- Gives a screw point for the removable side panel of a sheet-metal column cover.
- Datum: the inner corner where the cover's 1.52 mm end wall meets the plane of the panel's inner face.
- Panel: 1.52 mm thick, with a 4.5 mm hole 11 mm from the end wall's inner face. It is screwed on from outside, with no access behind.
- Room: when the cover is drawn off sideways, the column's frame passes 30 mm from the end wall's inner face.
- Load: someone pushes on the panel beside the screw with 100 N.
- The cover is painted, indoors.
- Yearly need: 80.

The end wall is too thin to take a screw in its edge, so a small tab is welded into the corner, flush with the plane on which the panel lies. It is a 22 mm square, laser-cut from 1.9 mm steel sheet and coated together with the cover.

One hole of 5.4 mm, in the middle, takes a self-clinching M4 nut. That gives a proper thread which needs no hand behind it, and keeps the nut's body 7 mm away from the weld.

A 100 N push at the screw acts 11 mm from the weld, and gives 1,100 / (22 × 1.9² / 6) = 83 MPa. Reaching only 22 mm inward, the tab clears the frame when the cover is drawn off. Its two free corners are rounded to 4 mm.

The model, in FreeCAD:

```python
"""Shell lug."""

import FreeCAD as App
import Part
from FreeCAD import Vector

CLINCH = {3: (4.2, 6.3, 1.5), 4: (5.4, 7.9, 2)}  # self-clinching nuts: hole, body, height
HOUSING_T = 1.9
LUG_W = 22
LUG_SCREW = Vector(LUG_W / 2, 0, 0)

plate = Part.makeBox(LUG_W, LUG_W, HOUSING_T, Vector(0, -LUG_W / 2, -HOUSING_T))
corners = [e for e in plate.Edges if e.BoundBox.ZLength > HOUSING_T / 2 and e.CenterOfMass.x > LUG_W / 2]
plate = plate.makeFillet(4, corners)

hole = Part.makeCylinder(CLINCH[4][0] / 2, HOUSING_T + 0.4, LUG_SCREW - Vector(0, 0, HOUSING_T + 0.2))

result = plate.cut(hole)
Part.show(result)
```
